- Gives a robotic mower's driven wheel its grip on wet sports turf, without cutting the grass.
- Rim: hollow plastic, 94 mm wide, 409 mm across at its edges and 411 mm at the middle. Eight 16 mm holes at mid-width, 45° apart, pass through its 4.5 mm wall.
- Rolling diameter: 450 mm, as the gearing assumes.
- Room: radius 255 mm, width 110 mm.
- Torque: 45 N·m at peak, in both directions.
- Weight on one wheel: up to 353 N.
- The tyre must be replaceable without glue.
- 2,000 a year.

I press a solid ring of natural rubber, which is tough, grips well and cannot puncture. It is 100 mm wide, so it covers the rim's edges.

The bore is 409 mm, so the tyre stretches slightly over the crowned middle of the rim. That alone might creep round, so eight 16 mm pegs on the inside drop into the rim's holes. At peak torque they share 45 / 0.2045 = 220 N, which is 28 N each or 0.14 MPa in shear. The tyre is stretched on until the pegs snap in, and comes off the same way.

The tread has two rows of 42 oval lugs, set half a pitch apart so that one row fills the other's gaps. They stand 5 mm above the tread, with flanks sloped 25°, which sheds grass and frees the mould. Smaller lugs on the shoulders bite when the mower turns.

The mould has eight tread segments, and its core ring parts through the pegs.

The part in CadQuery (millimetres):

```python
"""Rear tyre."""

import cadquery as cq

WHEEL_R = 225
TYRE_W = 100
FELLOE_R = 205
TREAD_R = 220
LUGS = 42
PEGS, PEG_D, PEG_H = 8, 16, 5  # inside the tyre, to key it to the wheel


def turned(profile):
    """A solid of revolution about z from its outline of radius and height."""
    return cq.Workplane("XZ").polyline(profile).close().revolve(360, (0, 0, 0), (0, 1, 0))


def ring(body, radius, count, start):
    """Copies of a body spread evenly about z, the first at the start angle."""
    shape = body.val()
    return (
        cq.Workplane("XY")
        .polarArray(radius, start, 360, count)
        .eachpoint(lambda loc: shape.moved(loc))
    )


def make_rear_tyre():
    half, seat = TYRE_W / 2, FELLOE_R - 0.5
    lug = (
        cq.Workplane("YZ")
        .workplane(offset=TREAD_R - 2)
        .slot2D(31, 19, 90)
        .extrude(WHEEL_R - TREAD_R + 1.9, taper=25)
    )
    tyre = turned([(seat, -half), (TREAD_R - 7, -half), (TREAD_R - 1, 10 - half), (TREAD_R, 0), (TREAD_R - 1, half - 10), (TREAD_R - 7, half), (seat, half)])
    peg = turned([(0, -PEG_H), (PEG_D / 2 - 1, -PEG_H), (PEG_D / 2, 1 - PEG_H), (PEG_D / 2, 1), (0, 1)])
    peg = peg.rotate((0, 0, 0), (0, 1, 0), 90)
    tyre = tyre.union(ring(peg, FELLOE_R, PEGS, 360 * 0.25 / PEGS))
    for side in (-1, 1):
        shoulder = (
            cq.Workplane("XZ")
            .polyline([(r, side * z) for r, z in [(TREAD_R - 8, half - 0.5), (TREAD_R - 2, half - 0.5), (TREAD_R + 1.5, half - 8), (TREAD_R - 2, half - 13)]])
            .close()
            .extrude(8, both=True)
            .rotate((0, 0, 0), (0, 0, 1), 180 / LUGS)
        )
        start = 90 + (side + 1) * 90 / LUGS
        tyre = tyre.union(ring(lug.translate((0, 0, side * 19)), 0, LUGS, start))
        tyre = tyre.union(ring(shoulder, 0, LUGS, start))
    return tyre


result = make_rear_tyre()
```
